Deep inside a robot's forearm, this shaft drives the last axis. It turns within a tube of 16 mm bore. Positions are from the rear face of its rear bearing.
- Bearings 12 × 21 × 5 at 0 to 5 and 842 to 847.
- A seal with a 12 mm lip at 5.5 to 8.5.
- Spur gear, bore 12 with a 4 mm keyway, at −19 to −1.
- Mitre gear with the same bore and keyway, at 848 to 863.7. Another shaft crosses at 878; stay 8 mm short of it.
- A spacer ring 12 × 15 × 1 between each gear and its bearing.
- A bronze bush, bore 12.04 and 20 long, may steady the shaft half way, at 413 to 433. It has to travel in with the shaft. Two O-rings hold it in the tube.
- 4,600 rpm; 4.6 N·m at most, ahead of an 81:1 reducer.
- 400 a year.

Speed is the problem, at 77 turns a second. A 12 mm steel rod over 842 mm would whirl at about 34 Hz, so the bush half way is needed: with the span halved by a firm support, the rod alone reaches about 138 Hz. The O-rings and the tube give a little, so the true figure is lower. If together they held the rod with only 75 N/mm, it would whirl right at its 77 Hz. To keep whirling a fifth above that, at 92 Hz, they must hold it with at least 120 N/mm; that is still to be checked.

Bright C45 bar is nearly to size as bought. It is sawn to 888.5 mm, and the outside is ground: 12.01 mm at the ends to hold bearings and gears, 11.96 mm between them, which gives the bush 0.08 mm of running play. The seal's track is hardened.

Two grooves beside the bush take snap rings, which carry it in with the rod. Two more grooves keep the gears on. Each gear has a keyseat 12 mm long and 2.5 deep; there 4.6 N·m gives roughly 27 MPa. The rod twists by under 2° at that torque, and the reducer divides this by 81. It ends 11.5 mm short of the crossing shaft's axis.

CAD program (OpenSCAD, mm):

```openscad
// Inner rod, along z. The rear face of its rear bearing, the brief's zero, lies at z = 97.

$fn = 96;

FOREARM_L = 975;
SLIP = 0.04;
PRESS = 0.01;
LEAD_IN = 0.5;

// DIN 6885
KEY_W = 4;
KEY_L = 12;
KEY_IN_SHAFT = 2.5;

// DIN 471, and a plain snap ring SW at the bush
CLIP_THICK = 1;
CLIP_GROOVE = 11.5;
CLIP_PLAY = 0.1;

ROD_D = 12;
MITRE_BACK = 30;
MITRE_CLIP_Z = -14.2;  // in front of a small mitre gear
MITRE_SHAFT_END = -11.5;
BEARING_W = 5;  // 6801
ROD_SHIM = 1;
TRANSFER_W = 12;
TRANSFER_Z = 84;
BUSH_L = 20;
TUBE_5_Z = [TRANSFER_Z + TRANSFER_W + ROD_SHIM, FOREARM_L - MITRE_BACK - ROD_SHIM];
ROD_Z = [TRANSFER_Z - 9, FOREARM_L + MITRE_SHAFT_END];
ROD_CLIPS = [TRANSFER_Z - 7, FOREARM_L + MITRE_CLIP_Z];
BUSH_Z = floor((TUBE_5_Z[0] + TUBE_5_Z[1] - BUSH_L) / 2);
BUSH_CLIPS = [BUSH_Z - CLIP_THICK - 2 * CLIP_PLAY, BUSH_Z + BUSH_L + 2 * CLIP_PLAY];
ROD_BEARINGS_Z = [TUBE_5_Z[0], TUBE_5_Z[1] - BEARING_W];
ROD_KEYS = [87, FOREARM_L - 23];

// The stepped shaft, with a lead-in at both ends
module rod() {
    seat_r = (ROD_D + PRESS) / 2;
    slip_r = (ROD_D - SLIP) / 2;
    rear_seat_end = ROD_BEARINGS_Z[0] + BEARING_W;
    rotate_extrude()
        polygon([
            [0, ROD_Z[0]],
            [seat_r - LEAD_IN, ROD_Z[0]],
            [seat_r, ROD_Z[0] + LEAD_IN],
            [seat_r, rear_seat_end],
            [slip_r, rear_seat_end],
            [slip_r, ROD_BEARINGS_Z[1]],
            [seat_r, ROD_BEARINGS_Z[1]],
            [seat_r, ROD_Z[1] - LEAD_IN],
            [seat_r - LEAD_IN, ROD_Z[1]],
            [0, ROD_Z[1]]
        ]);
}

// The groove for a circlip that stands on z
module clip_groove(z) {
    rotate_extrude()
        translate([CLIP_GROOVE / 2, z - CLIP_PLAY / 2])
            square([1.5, CLIP_THICK + CLIP_PLAY]);
}

// A round-ended keyseat in the +X side, centred on z
module keyseat(z) {
    translate([ROD_D / 2 - KEY_IN_SHAFT, 0, z])
        rotate([0, 90, 0])
            linear_extrude(KEY_IN_SHAFT + 1)
                hull()
                    for (side = [-1, 1])
                        translate([side * (KEY_L - KEY_W) / 2, 0])
                            circle(d = KEY_W);
}

difference() {
    rod();
    for (z = concat(ROD_CLIPS, BUSH_CLIPS)) clip_groove(z);
    for (z = ROD_KEYS) keyseat(z);
}
```
